The rear end of a servo motor carries an encoder board that needs a cover against dust, splashes and knocks. Datum: the centre of the motor's rear face, heights rising from it.

The face is an octagon, 174 across flats, with four M4 threads on a 156 circle, at 45° to the gland's direction. The board is 70 across, and its screw heads reach 13 high. On one side a cable gland, 20 wide and 22 high, stands between 75 and 87 from the centre. A 5.5 mm cable comes through it 12 above the face. Its cores rise, bend over and plug into the board; allow 35 of height along that path.

The cover is bedded in sealant and comes off for service. Each robot has three such motors, so we need 3,000 a year.

At 3,000 a year a mould pays, and a moulded shell can follow the room that is needed. I choose PBT with 30% glass, which keeps a 2.5 mm wall stiff.

The foot is an octagon of 172, just inside the motor's edge. Most of the cap is 30 high. Only a smaller crown rises to 42, with a tongue toward the gland. Under it the cores have 39 of height for their bend.

The cap straddles the gland with a notch. Its gap is 0.8 a side at the foot and 0.3 at the top, so it finds its place as it goes on, and sealant fills the rest.

On the four diagonal sides the wall steps in to form wells, open to the outside. Each M4 screw clamps only the 2.5 mm floor of its well, so short screws do.

Walls lean by 6°, and those of the wells by 2°, so the cap leaves the mould easily. Inside corners have a radius of at least half the wall, and outside ones a wall more, which keeps the thickness even. The eight upright edges at the wells' mouths have 2 inside and 4.5 outside; if they were sharp outside, the plastic there would be up to 4 thick. Only the lowest 3.75, where the wells' floors and their rounds join the wall, keeps square corners at the mouths. There the plastic is still up to 4 thick, and the short inside corner where each upright round stands on this foot is sharp.

The part in CadQuery (millimetres):

```python
"""Large encoder cap."""

import math
import cadquery as cq

CLEAR = {3: 3.4, 4: 4.5, 5: 5.5, 6: 6.6, 8: 9, 10: 11, 12: 13.5, 16: 17.5, 20: 22}
SIDE = 174
GLAND_W = 20
GLAND_H = 22
CAP_WALL, CAP_RIM, CAP_H, CAP_SCREW_IN = 2.5, 30, 42, 8
CAP_ROUND, CAP_DRAFT = CAP_WALL / 2, 6
CAP_FOOT = CAP_WALL + CAP_ROUND  # the wells' floors and the rounds on them end below this


def ring(d, count, start=0):
    angles = [math.radians(start + 360 * k / count) for k in range(count)]
    return [(d / 2 * math.cos(a), d / 2 * math.sin(a)) for a in angles]


def octagon(flats):
    return ring(flats / math.cos(math.pi / 8), 8, 22.5)


cap_screws = ring(SIDE - 2 * CAP_SCREW_IN - 2, 4, 45)


def cap_crown(wall):
    """An octagon, with a tongue that runs out over the gland."""
    flats, half, end = 0.6 * SIDE - 2 * wall, 18 - wall, SIDE / 2 - 12 - wall
    root = flats / math.sqrt(2) - half
    points = [(root, -half), (end, -half), (end, half), (root, half)] + octagon(flats)[1:-1]
    return (
        cq.Sketch()
        .polygon(points + points[:1])
        .vertices("not(>X or >>X[-2])")
        .fillet(8 - wall)
        .reset()
        .vertices(">>X[-2]")
        .fillet(6 + wall)
        .reset()
        .vertices(">X")
        .fillet(6 - wall)
        .reset()
    )


def cap_sides(wall):
    """The leaning sides with the wells in them, before their edges are rounded."""
    points = octagon(SIDE - 2 - 2 * wall)
    outline = cq.Sketch().polygon(points + points[:1]).vertices().fillet(12 - wall).reset()
    sides = cq.Workplane("XY").placeSketch(outline).extrude(CAP_RIM - wall, taper=CAP_DRAFT)

    if wall:
        well = cq.Workplane(obj=cq.Solid.makeCone(9 + wall, 10 + wall, CAP_RIM))
    else:
        well = (
            cq.Workplane(obj=cq.Solid.makeCone(9, 10, CAP_RIM - CAP_WALL, cq.Vector(0, 0, CAP_WALL)))
            .faces("<Z")
            .edges()
            .fillet(CAP_ROUND)
        )
    for x, y in cap_screws:
        sides = sides.cut(well.translate((1.03 * x, 1.03 * y, 0)))
    return sides


def cap_body(wall):
    """The encoder cap's outside, or with a wall the room in it. Each inside corner has at least half a wall of radius, and its outside one wall more; only the foot is square at the wells' mouths."""
    rim = CAP_RIM - wall
    proud, hollow = CAP_ROUND + CAP_WALL - wall, CAP_ROUND + wall
    sides = cap_sides(wall)
    low = cq.Workplane("XY").box(SIDE, SIDE, CAP_FOOT, centered=(True, True, False))
    body = sides if wall else sides.cut(low)

    # the upright edges at the wells' mouths: 2 in the room and 4.5 outside, so that the rim's smaller round can run over them
    body = (
        body.edges()
        .filter(lambda e: e.geomType() != "LINE" and abs(e.endPoint().z - e.startPoint().z) > CAP_WALL)
        .fillet(proud + 0.75)
    )
    body = body.faces(">Z").edges().fillet(proud)

    crown = (
        cq.Workplane("XY", origin=(0, 0, rim))
        .placeSketch(cap_crown(wall))
        .extrude(CAP_H - CAP_RIM, taper=CAP_DRAFT)
    )
    body = body.union(crown).faces(">Z").edges().fillet(proud)
    crown_root = body.faces("|Z").faces(">>Z[-2]").val().innerWires()[0].Edges()
    body = body.newObject(crown_root).fillet(hollow)

    if not wall:
        # the lowest part of the outside, which keeps square corners at the wells' mouths
        body = body.union(sides.intersect(low))
    return body


cap_notch = (
    cq.Workplane("YZ", origin=(SIDE / 2 - 14, 0, 0))
    .polyline([
        (-GLAND_W / 2 - 0.8, 0),
        (GLAND_W / 2 + 0.8, 0),
        (GLAND_W / 2 + 0.3, GLAND_H + 0.3),
        (-GLAND_W / 2 - 0.3, GLAND_H + 0.3),
    ])
    .close()
    .extrude(14)
)

screw_holes = cq.Workplane("XY").pushPoints(cap_screws).circle(CLEAR[4] / 2).extrude(CAP_WALL)

result = cap_body(0).cut(cap_body(CAP_WALL)).cut(cap_notch).cut(screw_holes)
```
